- Job: passes a finger's push through the top of a floor robot to a switch on a board below.
- Heights are from the deck's upper face; everything is centred on the button's axis.
- Switch: plunger 3.5 mm across, top at −2.4 mm, stroke 0.3 mm, force 1.6 N. It alone must set the stroke and return the button.
- Deck: 2.5 mm thick, with a 6 mm hole over the plunger.
- Bezel above: a hole up to its top at +4.3 mm, which narrows with its draft from 14.1 mm at its lower end to 14.0 mm at the top. Beneath, from the deck to +2.1 mm, is a room 15.4 mm wide, shared with a second button 19.4 mm away.
- The button must not fall out when the robot is turned over, and a finger should find it without looking.
- Indoors, visible surface.
- 200,000 a year.

The switch sets the stroke, so nothing else may touch first. The button is a 13.6 mm cap, at least 0.2 mm clear of the bezel all round, with a 2.8 mm stem that reaches down through the deck to the plunger.

A 15 mm flange under the bezel keeps it in. The flange lies 0.75 to 1.75 mm above the deck. That leaves 0.35 mm above it and 0.75 mm below, more than the 0.3 mm stroke.

At 200,000 a year it is injection moulded in ABS, which gives a good visible face. The underside is hollowed round the stem, which leaves about 1.4 mm under the dish beside the stem, and about 2 mm in the skirt with its flange. A solid stem would be a thick core, 3 mm across where it meets the 1.4 mm top, and would be likely to leave a sink mark in the middle of the visible dish. So the stem has a 1.4 mm bore from its lower end, 4.4 mm deep, which narrows to 1.3 mm with its draft; that leaves it a wall of 0.7 to 0.85 mm, which still bears on the plunger. The dish is 0.9 mm deep and guides the finger.

The mould opens along the axis. The gate sits on a flat cut into the hidden flange, so its stub cannot rub on the bezel.

The part in build123d (millimetres):

```python
"""Button. The deck's upper face is at z = 72."""

from build123d import *

DRAFT = 0.6
COVER_Z = 76
BUTTON_D = 13.6
BOARD_T = 1.6
BUTTON_BOARD_Z = 63


def rect(x0, x1, y0, y1, r=0):
    with BuildSketch() as outline:
        with Locations(((x0 + x1) / 2, (y0 + y1) / 2)):
            RectangleRounded(abs(x1 - x0), abs(y1 - y0), r) if r else Rectangle(abs(x1 - x0), abs(y1 - y0))
    return outline.sketch


def poly(*corners):
    """A corner is (x, y), or (x, y, radius) if it is rounded."""
    with BuildSketch() as outline:
        Polygon(*[corner[:2] for corner in corners], align=None)
        for x, y, r in [corner for corner in corners if len(corner) == 3]:
            fillet(outline.vertices().sort_by_distance((x, y))[0], r)
    return outline.sketch


def drawn(outline, z0, z1, draft=DRAFT, at=Plane.XY):
    """The outline at z0, extruded to z1 and narrowing by its draft; z runs square to the plane `at`."""
    solids = []
    for face in outline.faces():
        face, way = face if face.normal_at().Z > 0 else -face, (0, 0, abs(z1 - z0))
        solid = Solid.extrude_taper(face, way, draft) if draft else Solid.extrude(face, way)
        solids.append((solid if z1 > z0 else solid.mirror(Plane.XY)).moved(at.location * Pos(0, 0, z0)))
    return Part(solids)


def spun(*profile, centre=(0, 0), at=Plane.XY):
    """A profile of (radius, z), revolved about an upright axis."""
    return Solid.revolve(Plane.XZ * poly(*profile).face(), 360, Axis.Z).rotate(Axis.Z, -90).moved(at.location * Pos(*centre))


def pocket(outline, z0, z1, draft=DRAFT, at=Plane.XY):
    add(drawn(outline, z0, z1, draft, at), mode=Mode.SUBTRACT)


BUTTON_FLANGE = (72.75, 73.75)  # clear of deck and bezel, so that the switch alone sets the stroke
TACT_TOP = BUTTON_BOARD_Z + BOARD_T + 5

r, (low, high), top = BUTTON_D / 2, BUTTON_FLANGE, COVER_Z + 0.3
with BuildPart() as button:
    # the stem is bored, so that no thick core sinks the dish
    add(spun((0, 74), (0.65, 74), (0.7, TACT_TOP), (1.4, TACT_TOP), (1.5, 74), (r - 1.4, 74), (r - 1.3, low), (r + 0.7, low), (r + 0.7, high), (r, high), (r, top), (0, top)))
    pocket(rect(r + 0.2, r + 2, -5, 5), low, high, 0)  # a flat keeps the gate's stub off the bezel
    with Locations((0, 0, top + 22 - 0.9)):
        Sphere(22, mode=Mode.SUBTRACT)  # finger dish

result = button.part
```
